- Joins a robot's steel forearm tube to its wrist fork.
- Datum: the fork's rear face, on the forearm axis; forward is positive.
- Fork: face 150 mm wide, bore 64 mm, six M6 threads on 124 mm, one 6 mm dowel on the same circle.
- Tube: ends at −70 mm; 93 mm outside, bored 86 mm for the last 61 mm.
- A 20 mm drive shaft runs through, in a bearing of 42 × 12 mm whose front face is at 22 mm.
- Load at the face: about 230 Nm of bending and 240 Nm of torque.
- It sits more than 2 m from the shoulder, so mass counts.
- Bearing seats nearby must not warp.
- 20 a year.

A weld would warp the seats, so the joint is shrunk. The spigot is 60 mm long and 0.06 mm larger than the tube's bore. Aluminium inside steel grips harder as it warms, which allows the lighter metal.

Two 8 mm cross pins secure it. Alone they would carry the torque: 240 / 0.086 = 2.8 kN each, or 56 MPa. Their holes are reamed through both parts after shrinking.

The spigot is bored to 70 mm. At its root the bending is about 260 Nm, which gives some 7 MPa.

The flange is 16 mm thick. The cone behind it ends at 106 mm, so the M6 heads have 4 mm of room. In front, a 22 mm pilot centres the fork and holds the bearing flush with its end. The whole piece is turned from 6061 bar.

The model, in FreeCAD:

```python
"""Wrist collar. z runs forward along the forearm's axis; the fork's rear face, the brief's datum, lies at z = 1050."""

import math
import FreeCAD as App
import Part
from FreeCAD import Vector

FOREARM = 1270
CLEAR = {3: 3.4, 4: 4.5, 5: 5.5, 6: 6.6, 8: 9, 10: 11, 12: 13.5, 16: 17.5}
BEARINGS = {"6001": (12, 28, 8), "6002": (15, 32, 9), "6004": (20, 42, 12), "6202": (15, 35, 11), "6205": (25, 52, 15), "6804": (20, 32, 7), "6901": (12, 24, 6),
            "61812": (60, 78, 10), "61816": (80, 100, 10), "71918": (90, 125, 18)}
PLAY = 0.04  # comes off a pilot that slides into its seat
N7 = 0.02
TIGHT = 0.03
SHRINK = 0.06  # interference of the spigot in the tube's bore
LEAD_IN = 0.6
AHEAD = Vector(1, 0, 0)
UP = Vector(0, 0, 1)


def polar(r, angle):
    return r * math.cos(math.radians(angle)), r * math.sin(math.radians(angle))


def circle_of(count, d, start=0):
    return [polar(d / 2, start + 360 * k / count) for k in range(count)]


TUBE_X = (490, 980)
TUBE_D = (112, 108, 93)
TUBE_SEAT = 86
TUBE_SPIGOT = 60
SPIGOT_BORE = (76, 70)
NECK_X, COLLAR_D, COLLAR_T, NECK_BORE, NECK_BOLTS = -220, 150, 16, 64, circle_of(6, 124, 30)
NECK_DOWEL = [polar(62, 60)]
BEND_APEX = -164
MITRE_BACK = 34


def spin(profile):
    """Revolves a half section of (r, z) corners about the z axis."""
    points = [Vector(r, 0, z) for r, z in profile]
    face = Part.Face(Part.makePolygon(points + points[:1]))
    return face.revolve(Vector(0, 0, 0), UP, 360)


def steps(start, *lengths):
    """The corners of a stepped diameter: each (d, z) runs on to that z."""
    starts = [start, *[z for _, z in lengths]]
    return [p for (d, z), before in zip(lengths, starts) for p in ((d / 2, before), (d / 2, z))]


def broken(profile, size=LEAD_IN):
    """The half section with its square outer corners chamfered."""
    out = []
    for before, corner, after in zip(profile[-1:] + profile[:-1], profile, profile[1:] + profile[:1]):
        p = Vector(corner[0], corner[1], 0)
        a = p - Vector(before[0], before[1], 0)
        b = Vector(after[0], after[1], 0) - p
        shortest = min(a.Length, b.Length)
        a.normalize()
        b.normalize()
        if a.cross(b).z > 0.99 and shortest > 2.4 * size:
            out += [(q.x, q.y) for q in (p - a * size, p + b * size)]
        else:
            out.append(corner)
    return out


def collar_holes(points, d):
    """Holes through the collar; the points are laid out on its rear face, seen from behind."""
    return [Part.makeCylinder(d / 2, COLLAR_T, Vector(x, -y, COLLAR_X - COLLAR_T), UP) for x, y in points]


TUBE_PINS = [(TUBE_D[1] / 2, TUBE_X[0] + TUBE_SPIGOT / 2, 16), (TUBE_D[2] / 2 + 0.5, TUBE_X[1] - TUBE_SPIGOT / 2, 12)]
COLLAR_X, COLLAR_END = FOREARM + NECK_X, FOREARM + BEND_APEX - MITRE_BACK
WRIST_COLLAR = broken(steps(TUBE_X[1] - TUBE_SPIGOT, (TUBE_SEAT + SHRINK, TUBE_X[1]), (TUBE_D[2], COLLAR_X - 36)) + [(53, COLLAR_X - COLLAR_T)] + steps(COLLAR_X - COLLAR_T, (COLLAR_D, COLLAR_X), (NECK_BORE - PLAY, COLLAR_END))
                      + steps(TUBE_X[1] - TUBE_SPIGOT, (SPIGOT_BORE[1], COLLAR_X - 20), (36, COLLAR_END - 12), (BEARINGS["6004"][1] - N7, COLLAR_END))[::-1], 0.8)
COLLAR_HOLES = collar_holes(NECK_BOLTS, CLEAR[6])
r, x, long = TUBE_PINS[1]
COLLAR_PIN_HOLES = [Part.makeCylinder((8 - TIGHT) / 2, long + 2, Vector(side * (r + 1), 0, x), AHEAD * -side) for side in (-1, 1)]
COLLAR_DOWEL_HOLE = collar_holes(NECK_DOWEL, 6.1)

result = spin(WRIST_COLLAR).cut(COLLAR_HOLES + COLLAR_DOWEL_HOLE + COLLAR_PIN_HOLES)
Part.show(result)
```
